- Cover for a small servo motor on the wrist of a welding robot; it keeps off spatter, dust and knocks.
- Datum: the shoulder on which the cover's mouth lands. Distances run along the motor's axis.
- The motor is 40 mm square with small corner flats, 52.5 mm across them, and reaches from 10 to 100 mm.
- A mounting ring enters the mouth: 63.1 mm across at the shoulder, 62.6 mm near its end, 14 mm long. It has an M3 thread on each side, 7 mm from the shoulder.
- Two leads, 3.7 and 3 mm thick, leave sideways at 67 and 91 mm, a quarter turn from the threads. They are already connected when the cover slides on from behind. A rubber strip will close whatever opening they need.
- 1,000 a year; no load but handling.

The cover slides over a wired motor, so its lead opening must be open at the mouth. I mould a cup in flame-retardant PC-ABS. At 1,000 a year a simple mould pays, and the plastic is light on the wrist.

The cup is 124 mm long with a 2.5 mm wall. It tapers from 68.6 mm at the mouth to 63.6 mm toward the closed end, which gives the draft to leave the mould. Inside, about 3.5 mm remain beside the motor's far end and 21 mm behind it. The closed end has a 12 mm outer radius.

The lead slot runs 100 mm from the mouth, past the farther lead at 91 mm. It narrows from nearly 15 mm to 12 mm, and a slide in the mould forms it.

The mouth has 0.25 mm of play a side on the ring. Two 3.4 mm holes for the M3 screws are drilled after moulding, which saves two more slides.

The model, in build123d:

```python
"""Motor can."""

import math
from typing import NamedTuple
from build123d import *

LEAD_IN = 0.5
CAN_MOUTH = 150
CAN_END = 26
J6_MODULE = 1.5
J6_PINION = 40
J6_WHEEL = 64
PITCHES = {3: 0.5, 4: 0.7, 5: 0.8, 6: 1, 8: 1.25, 10: 1.5, 12: 1.75, 16: 2}
CLEAR = {3: 3.4, 4: 4.5, 5: 5.5, 6: 6.6, 8: 9, 10: 11, 12: 13.5}


def along(way):
    """The unit vector of "+X", "-Y" and so on."""
    return Vector(*(float(way[-1] == a) for a in "XYZ")) * (-1 if way[0] == "-" else 1)


def point(way, level, spot=(0, 0)):
    """A spot on a plane square to an axis: (y, z) across X, (x, z) across Y, (x, y) across Z."""
    u, v = spot
    return Vector({"X": (level, u, v), "Y": (u, level, v), "Z": (u, v, level)}[way[-1]])


def polar(radius, angle, centre=(0, 0)):
    return centre[0] + radius * math.cos(math.radians(angle)), centre[1] + radius * math.sin(math.radians(angle))


def rim(way, level, circles, grow=0.0):
    """The outline that runs anticlockwise round circles (u, v, radius) on their tangents, grown all round."""
    if len(circles) == 1:
        return Wire.make_circle(circles[0][2] + grow, Plane(point(way, level, circles[0][:2]), z_dir=along(way[-1])))
    pairs = list(zip(circles, circles[1:] + circles[:1]))
    normals = [math.degrees(math.atan2(b[1] - a[1], b[0] - a[0]) - math.acos((a[2] - b[2]) / math.dist(a[:2], b[:2]))) for a, b in pairs]
    edges = []
    for k, (a, b) in enumerate(pairs):
        start, end = normals[k - 1], normals[k]
        sweep = (end - start) % 360 if a[2] > 0 else -((start - end) % 360)
        arc = [point(way, level, polar(a[2] + grow, t, a)) for t in (start, start + sweep / 2, end)]
        edges += [Edge.make_three_point_arc(*arc), Edge.make_line(arc[2], point(way, level, polar(b[2] + grow, end, b)))]
    return Wire(edges)


def prism(way, circles, start, end, grow=0.0):
    return Solid.extrude(Face(rim(way, start, circles, grow)), along(way[-1]) * (end - start))


def spun(way, profile, centre=(0, 0)):
    """A profile of (radius, level) or (radius, level, corner radius), revolved about an axis through centre."""
    spots = [point(way, p[1], (centre[0], centre[1] - p[0])) for p in profile]
    section = Face(Wire.make_polygon(spots))
    for p, spot in zip(profile, spots):
        if len(p) > 2:
            section = section.fillet_2d(p[2], [section.vertices().sort_by_distance(spot)[0]])
    return Solid.revolve(section, 360, Axis(point(way, 0, centre), along(way[-1])))


class Pad(NamedTuple):
    """A face that is milled flat within an outline."""
    name: str
    way: str
    level: float
    outline: list
    height: float = 6

    def solids(self):
        return [prism(self.way, self.outline, self.level, sunk(self, -self.height))]


class Pocket(NamedTuple):
    name: str
    way: str
    level: float
    outline: list
    depth: float

    def solids(self):
        return [prism(self.way, self.outline, self.level, sunk(self, self.depth))]


class Bore(NamedTuple):
    """A round recess; a fit is H7 and has a lead-in."""
    name: str
    way: str
    level: float
    centre: tuple
    d: float
    depth: float
    fit: bool = False

    def solids(self):
        r = self.d / 2
        mouth = [(r + LEAD_IN, 0), (r, LEAD_IN)] if self.fit else [(r, 0)]
        return [spun(self.way, [(a, sunk(self, b)) for a, b in [(0, 0), *mouth, (r, self.depth), (0, self.depth)]], self.centre)]


class LeadIn(NamedTuple):
    """A 60 degree cone in the mouth of a bore, d across at the face."""
    name: str
    way: str
    level: float
    centre: tuple
    d: float

    @property
    def depth(self):
        return self.d / 2 / math.tan(math.radians(30))

    def solids(self):
        return [spun(self.way, [(0, self.level), (self.d / 2, self.level), (0, sunk(self, self.depth))], self.centre)]


class Holes(NamedTuple):
    """Holes that are "drilled" through, "flat" at the bottom, "reamed" or "tapped"."""
    name: str
    way: str
    level: float
    spots: list
    d: float
    depth: float
    kind: str = "drilled"
    fine: float = 0  # a fine pitch

    def solids(self):
        return [spun(self.way, [(r, sunk(self, z)) for r, z in hole_profile(self.d, self.depth, self.kind, self.fine)], spot) for spot in self.spots]


class Stud(NamedTuple):
    """A "tapped", "reamed" or plain "blind" hole in a slanted face, drilled in a jig."""
    at: Vector
    out: Vector
    d: float
    depth: float
    kind: str = "tapped"

    def place(self):
        return Plane(self.at, z_dir=self.out).location

    def solids(self):
        return [spun("Z", [(r, -z) for r, z in hole_profile(self.d, self.depth, "flat" if self.kind == "reamed" else self.kind)]).moved(self.place())]


class Groove(NamedTuple):
    """A groove that is turned round Z."""
    floor: float
    rim: float
    level: float
    width: float

    def solids(self):
        return [spun("Z", [(self.floor, self.level), (self.rim, self.level), (self.rim, self.level + self.width), (self.floor, self.level + self.width)])]


def sunk(feature, depth):
    """The level that lies depth under a feature's face."""
    return feature.level + (depth if feature.way[0] == "-" else -depth)


def pilot_hole(d, depth, kind, fine=0):
    """Diameter and depth of the drill that goes before a tap or a reamer."""
    if kind == "tapped":
        pitch = fine or PITCHES[d]
        return round(d - pitch + 0.01, 1), depth + 3 * pitch
    return (d - 0.2, depth + 1) if kind == "reamed" else (d, depth)


def hole_profile(d, depth, kind, fine=0):
    if kind in ("drilled", "flat"):
        return [(0, 0), (d / 2, 0), (d / 2, depth), (0, depth)]
    if kind == "blind":
        return [(0, 0), (d / 2, 0), (d / 2, depth), (0, depth + 0.3 * d)]
    core, deep = pilot_hole(d, depth, kind, fine)
    return [(0, 0), (d / 2, 0), (d / 2, depth), (core / 2, depth), (core / 2, deep), (0, deep + core / 2 * math.tan(math.radians(20)))]


def machine(features):
    """Cuts the features from the part that is being built: faces and recesses first, then the holes."""
    for kinds in ((Pad, Pocket, Bore, LeadIn, Groove), (Holes, Stud)):
        cutters = [solid for feature in features if isinstance(feature, kinds) for solid in feature.solids()]
        if cutters:
            add(cutters, mode=Mode.SUBTRACT, clean=False)


J6_MOTOR = (0, -J6_MODULE * (J6_PINION + J6_WHEEL) / 2)
CAN_SCREW = (CAN_MOUTH - 7, J6_MOTOR[1])
SHELL = 2.5
CAN_LENGTH, CAN_R = CAN_MOUTH - CAN_END, 34.3
CAN_OUTSIDE = [(0, 0), (CAN_R, 0), (CAN_R - 2.5, CAN_LENGTH, 12), (0, CAN_LENGTH)]
CAN_INSIDE = [(0, 0), (CAN_R - SHELL, 0), (CAN_R - 2.5 - SHELL, CAN_LENGTH - SHELL, 12 - SHELL), (0, CAN_LENGTH - SHELL)]
CAN_CUTS = [Holes("screws", way, s * CAN_R, [(0, CAN_MOUTH - CAN_SCREW[0])], CLEAR[3], 5) for way, s in (("+X", 1), ("-X", -1))]
CAN_SLOT = Pocket("slot for the motor's leads", "-Y", -36, [(0, -8, 7.5), (0, 94, 6)], 8)


def can_shell():
    with BuildPart() as can:
        add(spun("Z", CAN_OUTSIDE))
        add([spun("Z", CAN_INSIDE), *CAN_SLOT.solids()], mode=Mode.SUBTRACT)
    return can.part


shell = can_shell()
with BuildPart() as can:
    add(shell)
    machine(CAN_CUTS)

result = can.part
```
